- Job: removable left cheek of a robot's shoulder. It carries the free side of the swinging arm and lets the cables in on the axis.
- Datum: shoulder axis at the joint face with the turning column; x forward, y outward, z up, in mm.
- Column: flat face at y = 0, above a ledge at z −184; M6 threads at x ±36, z −147 and −95; a 6 mm dowel and a 6 mm diamond pin at x ±36, z −131.
- Arm: ball bearing 60 × 78 × 10, from y = −1 to −11. Its inner ring must slide, since the gear opposite locates the arm.
- Arm's stop: 12 wide at radius 48, reaching y = 12. It needs ±143.1° of groove about the top, and hits its ends with 4.5 kN.
- Cover: face at y = 33, M4 screws at (x, z) (0, 50.5), (±50, 4), (52, −61), (−51.5, −61), (72, −147), (−56, −149), (14, −175).
- Cables: a 26 × 16 bundle comes through the column's opening, x ±24, z −171 to −77, and goes in along the axis. It and a motor lead need ties.
- Weight carried: up to 300 N.
- Room: x ±100, y −12 to 34, z −184 to 60.
- 1,000 a year.

The part is a deep, curved shell with a few exact faces, so it is sand cast in A356 round a core and machined where it mates. Milling it from block would turn most of the metal into chips.

The spigot is 59.98 mm, so the bearing's inner ring slides. Its shoulder stands 0.4 mm clear of the bearing, which leaves the gear to locate the arm. A 48 mm bore lets the cables through and leaves a 6 mm spigot wall.

The stop groove is 13.6 mm wide and 12.5 mm deep, so the lug runs clear at its sides and by 0.5 mm at its tip. The core leaves 4 mm of metal under the groove.

The plate is 14.5 mm thick once its joint face is machined, and is spot-faced to 12 mm under the four screw heads. One window lines up with the column's opening. Two spot-faced M3 threads take the cable ties, beside and above it. Spigot, joint face and pin holes are cut in one set-up, so bearing and gear line up.

The underside is milled to z −183.5, which is 0.5 mm above the column's ledge. A sand casting varies by about ±1 mm there, so if it were left as cast, some would foul the ledge and not seat. It is cast with 5 mm of stock at its middle, of which the draft leaves 2.7 mm at the ends.

CAD program (build123d, mm):

```python
"""Swing support. The swing is the turning column, and the part is drawn in its frame: the brief's datum lies at (0, 59, 399), with the same axes."""

import math
from collections import namedtuple
from functools import cache
from build123d import *

SHOULDER_Z = 399
LOWER_ARM_L = 340
ELBOW_OFFSET = 12
RANGES = {1: (-170, 170), 2: (-100, 135), 3: (-213, 57), 4: (-270, 270), 5: (-130, 130), 6: (-400, 400)}
DRAFT = 1.5
STOCK = 2.5  # on machined faces of castings
BLEND = 4
CORE_R = 3
LEAD = 0.5  # lead-in chamfer of seats
PLAY = 0.02  # comes off pilots and spigots
FLOAT = 0.4  # between a support bearing and its shoulder: the gear's own bearing locates the link
PITCH = {2.5: 0.45, 3: 0.5, 4: 0.7, 5: 0.8, 6: 1, 8: 1.25, 10: 1.5, 12: 1.75}
CLEARANCE = {2.5: 2.9, 3: 3.4, 4: 4.5, 5: 5.5, 6: 6.6, 8: 9, 10: 11, 12: 13.5}
CAP_HEAD = {2.5: (4.5, 2), 3: (5.5, 2.5), 4: (7, 3), 5: (8.5, 4), 6: (10, 5), 8: (13, 6), 10: (16, 8)}  # head, key
BEARINGS = {"6812": (60, 78, 10), "6808": (40, 52, 7), "6807": (35, 47, 7), "6805": (25, 37, 7)}
Stop = namedtuple("Stop", "radius width depth half pad land")  # half: degrees from the middle of the lug or key to its end; pad: its length; land: how deep the steel lands
STOP = {1: Stop(79, 10, 14, 9, 20, 7), 2: Stop(48, 12, 12.5, 23, 8, 6), 3: Stop(40, 12, 12.5, 26, 8, 6), 4: Stop(45, 4.8, 7, 10, 10, 3)}
LUG_CORNER = 2.8
STOP_FLOOR = 4
LUG_SOLID = {2: 2.6, 3: 3.2}
LUG_PLAY = 0.8
DOWEL = (6, 16)
BASE_H = 190
SWING_Z = 191
SWING_GAP = 59
SWING_SPLIT = 92
SWING_LEDGE = 215
LEDGE_GAP = 0.5  # between the column's ledge and the support's milled underside
SWING_ROWS = [  # z, front at the middle and at the corner, rear likewise, half width, corner cut along x and y, its radius
    (185, 87, 78, 89, 78, 92, 38, 15, 22), (238, 99, 89, 91, 76, 107, 40, 17, 22), (255, 94, 85, 87, 72, 112, 35, 18, 19),
    (282, 84, 71, 76, 63, 116, 25, 19, 13), (315, 66, 60, 64, 58, 116, 18, 19, 8), (355, 61.5, 57.5, 61, 57, 116, 16, 19, 7),
    (SHOULDER_Z, 60, 56.5, 60, 56.5, 116, 16, 19, 7)]
SADDLE = [(118, 206), (33, 333.5, 6), (0, 334.5), (-36, 333.5, 6), (-120, 207), (-120, 480), (118, 480)]
CHEEK_FLARE = (45, 13, 380)  # the cheeks' front edges fall back from x, by y, up to z
SWING_POCKET = [(0, SHOULDER_Z, 42), (-37, 250, 12), (37, 250, 12)]
SWING_COVER_SCREWS = [(0, 449.5, 90), (50, 403, 0), (52, 338, 0), (72, 252, -20), (14, 224, -90), (-56, 250, 200), (-51.5, 338, 180), (-50, 403, 180)]  # x, z; the third value serves only the cover
SUPPORT_2_SCREWS, SUPPORT_2_PINS = [(x, z) for x in (-36, 36) for z in (252, 304)], [(-36, 268), (36, 268)]
SUPPORT_WALL, SWING_TIE, MOTOR_2_TIE = 12, (0, 334), (31, 286)
BARREL_R = 58
BARREL_HALF = 58
ARM_GAP = 55
HOUSING_HALF = 54
NOSE_X = 87.5
EXTENSION_X = (88.5, 150)
UNIT = {"X": Vector(1, 0, 0), "Y": Vector(0, 1, 0), "Z": Vector(0, 0, 1)}
SLOPE = math.tan(math.radians(DRAFT))
CUTS = []  # the machined features of the piece that was built last, for its programs


def polar(r, degrees):
    return r * math.cos(math.radians(degrees)), r * math.sin(math.radians(degrees))


def plane(axis, level):
    """The plane square to an axis; its sketch coordinates are the other two axes, in their order."""
    return {"X": Plane.YZ.offset(level), "Y": Plane.XZ.offset(-level), "Z": Plane.XY.offset(level)}[axis]


def spot(way, level, u=0, v=0):
    """A place on a face that looks along way, such as "-Y"."""
    axis = way[1]
    return Location(Plane(plane(axis, level).from_local_coords((u, v)), UNIT["Y" if axis == "X" else "X"], UNIT[axis] * int(way[0] + "1")))


def spots(way, level, points):
    return [spot(way, level, *p[:2]) for p in points]


def outline(corners, inset=0.0):
    """A closed sketch through corners (u, v) or (u, v, radius), drawn inset further in."""
    points = [Vector(*c[:2]) for c in corners]
    hand = math.copysign(1, sum(a.cross(b).Z for a, b in zip(points, points[1:] + points[:1])))
    bends = []
    for k, p in enumerate(points):
        a, b = (p - points[k - 1]).normalized(), (points[(k + 1) % len(points)] - p).normalized()
        turn = math.atan2(a.cross(b).Z, a.dot(b))
        p += Vector(-(a + b).Y, (a + b).X) * (hand * inset / (1 + a.dot(b)))
        r = max(corners[k][2] - inset * math.copysign(1, turn * hand), min(corners[k][2], 1)) if len(corners[k]) > 2 else 0
        run = r * math.tan(abs(turn) / 2)
        bends.append((p - a * run, p + (b - a).normalized() * (r / math.cos(turn / 2) - r), p + b * run) if r else (p, p))
    edges = []
    for bend, following in zip(bends, bends[1:] + bends[:1]):
        if len(bend) == 3:
            edges.append(Edge.make_three_point_arc(*bend))
        if (following[0] - bend[-1]).length > 1e-6:
            edges.append(Edge.make_line(bend[-1], following[0]))
    return Wire(edges)


def oblong(u0, u1, v0, v1, r=0):
    return [(u, v, r) if r else (u, v) for u, v in ((u0, v0), (u1, v0), (u1, v1), (u0, v1))]


def centred(w, h, r=0, u=0, v=0):
    return oblong(u - w / 2, u + w / 2, v - h / 2, v + h / 2, r)


def band(circles, inset=0.0):
    """A closed sketch that runs anticlockwise round circles (u, v, radius); a negative radius is a hollow."""
    wheels = [(Vector(u, v), r - inset) for u, v, r in circles]
    pairs = list(zip(wheels, wheels[1:] + wheels[:1]))
    normals = [math.degrees(math.atan2((b - a).Y, (b - a).X) - math.acos((ra - rb) / (b - a).length)) for (a, ra), (b, rb) in pairs]
    edges = []
    for k, ((a, ra), (b, rb)) in enumerate(pairs):
        sweep = (normals[k] - normals[k - 1] + 90) % 360 - 90 if ra > 0 else -((normals[k - 1] - normals[k]) % 360)
        edges.append(Edge.make_three_point_arc(*(a + Vector(*polar(ra, normals[k - 1] + sweep * f)) for f in (0, 0.5, 1))))
        edges.append(Edge.make_line(a + Vector(*polar(ra, normals[k])), b + Vector(*polar(rb, normals[k]))))
    return Wire(edges)


def sector(r, width, a, b, corner, far_corner=None):
    """A curved strip of middle radius r, from the angle a to b, with rounded corners."""
    def end(angle, inward, c):
        turns = [angle + inward * math.degrees(math.asin(c / (r + s * (width / 2 - c)))) for s in (-1, 1)]
        middles = [Vector(*polar(r + s * (width / 2 - c), t)) for s, t in zip((-1, 1), turns)]
        out = Vector(*polar(1, angle - inward * 90))
        return [(m + rim * c, m + (rim + out).normalized() * c, m + out * c) for m, rim in zip(middles, (Vector(*polar(-1, turns[0])), Vector(*polar(1, turns[1]))))]
    near, far = end(a, 1, corner), end(b, -1, far_corner or corner)
    rims = [Edge.make_three_point_arc(p[0], polar(r + s * width / 2, (a + b) / 2), q[0]) for s, p, q in zip((-1, 1), near, far)]
    return Wire([*rims, *[Edge.make_three_point_arc(*arc) for arc in near + far], *[Edge.make_line(p[2], q[2]) for p, q in (near, far)]])


def prism(axis, a, b, sketch):
    """A sketch, or its corners, extruded along an axis from a to b."""
    wire = sketch if isinstance(sketch, Wire) else outline(sketch)
    return Solid.extrude(plane(axis, a) * Face(wire), UNIT[axis] * (b - a))


def lofted(axis, sections, ruled=True):
    """A loft through (level, sketch)."""
    return Solid.make_loft([plane(axis, level) * wire for level, wire in sections], ruled=ruled)


def drafted(axis, half, corners, draft=SLOPE):
    """A block that is widest at the parting, level 0 of the axis, and tapers to both sides."""
    return lofted(axis, [(-half, outline(corners, half * draft)), (0, outline(corners)), (half, outline(corners, half * draft))])


def spun(profile, at=Location()):
    """A solid of revolution about the z axis of at, from corners (radius, z)."""
    return Solid.revolve(Plane.XZ * Face(outline(profile)), 360, Axis.Z).moved(at)


def drum(axis, a, b, d, u=0, v=0, end=None):
    """A cylinder along an axis, or a cone that ends at the diameter end."""
    return spun([(0, a), (d / 2, a), ((end or d) / 2, b), (0, b)], spot("+" + axis, 0, u, v))


def barrel(axis, a, b, d, u=0, v=0):
    """A cast cylinder that lies in the parting: both ends are low cones, with stock for facing."""
    rise = d / 2 * 4 * SLOPE
    return spun([(0, a - STOCK - rise), (d / 2, a - STOCK), (d / 2, b + STOCK), (0, b + STOCK + rise)], spot("+" + axis, 0, u, v))


def hollow(axis, a, b, sketch):
    """A part of a sand core: a prism with rounded ends."""
    solid = prism(axis, a, b, sketch)
    return solid.fillet(CORE_R, solid.faces().filter_by(Axis((0, 0, 0), UNIT[axis])).edges())


def blend(radius=BLEND):
    """Rounds the edges that the last feature made."""
    fillet(BuildPart._get_context().edges(Select.NEW), radius)


def cut(*solids):
    add(list(solids), mode=Mode.SUBTRACT)


def keep(solid):
    add(solid, mode=Mode.INTERSECT)


def note(kind, **sizes):
    """Lists a machined feature, with the work as it is before."""
    CUTS.append(dict(kind=kind, work=BuildPart._get_context().part, **sizes))


def recess(at, sketch, depth, above=0):
    """Mills a sketch, drawn about at, so deep into that face."""
    wire, floor = sketch if isinstance(sketch, Wire) else outline(sketch), at * Pos(0, 0, -depth)
    note("pocket", at=floor, wire=floor * wire, height=depth + above)
    cut(prism("Z", 0, depth + above, wire).moved(floor))


def face(way, level, height=12):
    """Faces off all that stands beyond level."""
    note("face", at=spot(way, level), height=height)
    cut(prism(way[1], level, level + height * int(way[0] + "1"), centred(1200, 1200)))


def bore(places, d, depth, fit=False, above=0):
    """Round pockets. A fit is bored to H7 and has a lead-in."""
    places = places if isinstance(places, list) else [places]
    mouth = [(d / 2, -LEAD), (d / 2 + LEAD, 0)] if fit else [(d / 2, above)]
    note("bore", places=places, d=d, depth=depth, fit=fit, above=above)
    shape = spun([(0, -depth), (d / 2, -depth), *mouth, (0, above)])
    cut(*[shape.moved(p) for p in places])


def spigot(at, d, height, clear):
    """Leaves a round spigot with a lead-in standing on the face at, and mills that face clear round it."""
    note("spigot", at=at, d=d, height=height, clear=clear)
    cut(spun([(d / 2, 0), (clear / 2, 0), (clear / 2, height + 1), (d / 2 - LEAD, height + 1), (d / 2 - LEAD, height), (d / 2, height - LEAD)], at))


def around(at, d, height):
    """Mills all round a boss of diameter d down to the face at."""
    note("around", at=at, d=d, height=height)
    cut(spun(oblong(d / 2, 600, 0, height), at))


def point_of(d):
    return d / 2 / math.tan(math.radians(59))


def drill(places, d, depth, through=True, ream=False, above=0):
    """Drilled holes; a blind one ends in the drill's point. A reamed one is drilled 0.2 smaller and 1 deeper."""
    note("ream" if ream else "drill", places=places, d=d, depth=depth, through=through, above=above)
    small, deep = (round(d - 0.2, 1), depth + 1) if ream and not through else (d, depth)
    tip = [(0, -deep)] if through else [(0, -deep - point_of(small))]
    wall = [(small / 2, -deep), (small / 2, -depth), (d / 2, -depth)] if deep > depth else [(d / 2, -depth)]
    mouth = [(d / 2, -0.3), (d / 2 + 0.3, 0), (0, 0)] if ream else [(d / 2, above), (0, above)]
    shape = spun([*tip, *wall, *mouth])
    cut(*[shape.moved(p) for p in places])


def tap(places, m, depth, through=False, pitch=None, above=0):
    """Tapped holes; a blind one is drilled three pitches deeper."""
    pitch = pitch or PITCH[m]
    small = round(m - pitch, 1)
    note("tap", places=places, m=m, pitch=pitch, d=small, depth=depth, through=through, above=above)
    deep = depth + 3 * pitch
    tip = [(0, -depth)] if through else [(0, -deep - point_of(small)), (small / 2, -deep), (small / 2, -depth)]
    shape = spun([*tip, (m / 2, -depth), (m / 2, above), (0, above)])
    cut(*[shape.moved(p) for p in places])


STOP_FACES = {
    1: (spot("+Z", BASE_H) * Rot(0, 0, 180), spot("-Z", SWING_Z) * Rot(0, 0, 180)),
    2: (spot("-Y", SWING_GAP, 0, SHOULDER_Z) * Rot(0, 0, 90), spot("+Y", BARREL_HALF) * Rot(0, 0, -90 - sum(RANGES[2]) / 2)),
    3: (spot("-Y", ARM_GAP, 0, LOWER_ARM_L) * Rot(0, 0, 90), spot("+Y", HOUSING_HALF) * Rot(0, 0, -90 - sum(RANGES[3]) / 2)),
    4: (spot("+X", NOSE_X, 0, ELBOW_OFFSET) * Rot(0, 0, -90), spot("-X", EXTENSION_X[0]) * Rot(0, 0, 90))}


def lug_groove(n):
    s = STOP[n]
    end = (RANGES[n][1] - RANGES[n][0]) / 2 + LUG_SOLID[n] + s.half
    recess(STOP_FACES[n][0], sector(s.radius, s.width + 2 * LUG_PLAY, -end, end, LUG_CORNER + 0.6), s.depth)


def mount_seats(level, points):
    """Spot faces and threads for tie mounts, in a cheek that opens to the left."""
    bore(spots("+Y", level, points), 19, 0, above=20)
    tap(spots("+Y", level, points), 3, 6.5)


def swing_section(row, inset=0.0):
    z, front, front_corner, rear, rear_corner, half, dx, dy, r = row
    side = [(front_corner, half - dy, r), (front_corner - dx, half, r), (dx - rear_corner, half, r), (-rear_corner, half - dy, r)]
    return z, outline([(front, 0, 150), *side, (-rear, 0, 150), *[(x, -y, r) for x, y, r in side[::-1]]], inset)


@cache
def swing_skin(inset=0.0):
    """The swing with its support and both covers, as one body."""
    sections = [swing_section(row, inset) for row in SWING_ROWS]
    crown = Face(sections[-1][1]).split(Plane.YZ).faces()[0].moved(Pos(0, 0, SHOULDER_Z))
    with BuildPart() as part:
        add(lofted("Z", sections[:3]))
        add(lofted("Z", sections[2:], ruled=False))
        revolve(crown, Axis((0, 0, SHOULDER_Z), (0, -1, 0)), 180)
    return part.part


def cheek_flare(side):
    """The facet on a cheek's inner front edge, under the round hub."""
    x, back, z = CHEEK_FLARE
    plan = [(x - 8, side * (SWING_GAP - 8)), (x + back, side * (SWING_GAP + back)), (130, side * (SWING_GAP + back + 4)), (130, side * (SWING_GAP - 8))]
    return (prism("Z", 230, z, plan) & prism("Y", -90, 90, SADDLE)) - drum("Y", -90, 90, 2 * BARREL_R - 1, 0, SHOULDER_Z)


def support_spigot(n, name, gap, split, z):
    """The inner face of a support with its hollow spigot, bearing shoulder and stop groove."""
    d, _, w = BEARINGS[name]
    face("-Y", gap - 1 - w)
    spigot(spot("-Y", gap - 1 + FLOAT, 0, z), d - PLAY, w + FLOAT, d + 24)
    around(spot("-Y", gap, 0, z), d + 4, w + 1)
    bore(spot("-Y", gap - 1 - w, 0, z), d - (12 if n == 2 else 8), w + STOP[n].depth + STOP_FLOOR + 3, fit=True)
    lug_groove(n)
    face("+Y", split)


def groove_floor(n, gap, z):
    """The metal that the core leaves under a support's stop groove."""
    return drum("Y", 0, gap + STOP[n].depth + STOP_FLOOR, 2 * STOP[n].radius + STOP[n].width + 2 * STOP_FLOOR, 0, z)


@cache
def swing_support_outside():
    d, _, w = BEARINGS["6812"]
    with BuildPart() as part:
        add(swing_skin())
        keep(drafted("X", 130, oblong(SWING_GAP - 2 * STOCK, SWING_SPLIT + 2 * STOCK, SWING_LEDGE + LEDGE_GAP - 2 * STOCK, 600)))  # the draft takes nearly half of this stock at the ends
        cut(cheek_flare(1))
        add(barrel("Y", SWING_GAP - 1 - w, SWING_GAP, d + 2 * STOCK, 0, SHOULDER_Z))
        blend(CORE_R)
    return part.part


@cache
def swing_support_core():
    with BuildPart() as part:
        add(hollow("Y", SWING_GAP + SUPPORT_WALL + STOCK, SWING_SPLIT + 35, band([SWING_POCKET[0], (-37, 240, 12), (37, 240, 12)])))
        cut(groove_floor(2, SWING_GAP, SHOULDER_Z))
        add(prism("Y", SWING_GAP - 30, SWING_SPLIT, oblong(-24, 24, 230, 322, 12)))
        add(drum("Y", SWING_GAP - 42, SWING_SPLIT, BEARINGS["6812"][0] - 17, 0, SHOULDER_Z))
    return part.part


def support_screws(gap, screws, pins, m):
    bore(spots("+Y", gap + SUPPORT_WALL, screws), CAP_HEAD[m][0] + 2, 0, above=35)
    drill(spots("-Y", gap, screws), CLEARANCE[m], SUPPORT_WALL + 1)
    drill(spots("-Y", gap, pins), DOWEL[0], SUPPORT_WALL + STOCK + 1, ream=True)


with BuildPart() as part:
    add(swing_support_outside())
    cut(swing_support_core())
    support_spigot(2, "6812", SWING_GAP, SWING_SPLIT, SHOULDER_Z)
    face("-Z", SWING_LEDGE + LEDGE_GAP)
    support_screws(SWING_GAP, SUPPORT_2_SCREWS, SUPPORT_2_PINS, 6)
    mount_seats(SWING_GAP + SUPPORT_WALL, [SWING_TIE, MOTOR_2_TIE])
    tap(spots("+Y", SWING_SPLIT, SWING_COVER_SCREWS), 4, 9)

result = part.part
```
